This pin joins a drone's folding rear arm to a steel ring on the body. The arm turns half a turn about it; the pin turns with the arm and must not work out.

Measure from the ring's back, where the pin goes in. The ring is 3.2 mm thick there and bored 3.14 mm. After it come a cam and a coil spring with the same axis. The arm's own bore, 3.14 mm and blind, runs from 10.2 to 13.6 mm. At 11.9 mm a 1.8 mm hole crosses into it from the arm's underside, and from there the pin can be secured.

The spring pulls on the pin with up to 27 N. The rotor lifts with 1.2 N, 35 mm out along the axis, which puts about 5 N sideways on the pin's far end. Expect 5,000 folds, damp hands and dry weather. We need 600,000 a year.

Because the far bore is blind, the pin can only be held from the side. I give it a threaded M1.6 cross hole at 11.9 mm, in line with the arm's hole, and a screw from below locks pin and arm together.

The blank is a headed pin, 3 mm across and 13.6 mm long, cold headed in stainless 304. It bottoms in the arm's bore, and that sets its depth. The head is 4.4 mm wide and 0.9 high, and bears on the ring.

The cross hole is the weakest place in tension. About 2.5 mm² remains beside it, so 27 N gives 11 MPa. Bending is greatest at the ring: 5 N x 8.7 mm on a 3 mm shank is about 16 MPa.

Once the pin is in, nobody sees the hole. So the slot in the head runs in line with it, and a blade turns the pin until the two holes meet. A countersink at the thread's mouth helps the screw to start.

The part in build123d (millimetres):

```python
"""Rear pivot. It has a countersunk M1.6 cross hole for the screw in the arm's root; the slot is in line with it, and a blade in the slot sets it."""

import math
from build123d import *

DRAFT = 1.0
LEAD_IN = 0.3  # chamfer where a pin, cam or bearing enters
PIN_D = 3
PIVOT_HEAD = (4.4, 0.9)
PIVOT_SLOT = (0.6, 0.5)
RING_BACK = 0.9
REAR_PIN_L = 13.6
ROOT_SCREW_X = 11


def drawn(axis, u, v, w):
    """A point from its two coordinates across an axis (x before y before z) and the one along it."""
    return Vector({"x": (w, u, v), "y": (u, w, v), "z": (u, v, w)}[axis])


def peg(u, v, start, end, d, draft=DRAFT, axis="z"):
    """A round boss or hole of diameter d at its start, narrowing by the draft toward its end."""
    a, b = drawn(axis, u, v, start), drawn(axis, u, v, end)
    plane, high = Plane(a, z_dir=b - a), abs(end - start)
    return Solid.make_cone(d / 2, d / 2 - high * math.tan(math.radians(draft)), high, plane) if draft else Solid.make_cylinder(d / 2, high, plane)


PIVOT_HOLE_Z = -ROOT_SCREW_X - RING_BACK
PIVOT_POINT = LEAD_IN
PIVOT_SINK = 2


def pivot_profile(length):
    """A headed pin, as (r, z); the shank points to -z."""
    (head_d, head_h), r = PIVOT_HEAD, PIN_D / 2
    return [(0, head_h), (head_d / 2, head_h), (head_d / 2, 0), (r, 0), (r, PIVOT_POINT - length), (r - PIVOT_POINT, -length), (0, -length)]


def slotted_pin(length):
    """The slot in its head lies along x."""
    with BuildPart() as pin:
        with BuildSketch(Plane.XZ):
            Polygon(*pivot_profile(length), align=None)
        revolve(axis=Axis.Z)
        with Locations((0, 0, PIVOT_HEAD[1])):
            Box(2 * PIVOT_HEAD[0], PIVOT_SLOT[0], 2 * PIVOT_SLOT[1], mode=Mode.SUBTRACT)
    return pin.part


with BuildPart() as pin:
    add(slotted_pin(REAR_PIN_L))
    add([peg(0, PIVOT_HOLE_Z, -3, 3, 1.6, 0, "x"), peg(0, PIVOT_HOLE_Z, PIN_D / 2, PIN_D / 2 - 0.5, PIVOT_SINK, 45, "x")], mode=Mode.SUBTRACT)

result = pin.part
```
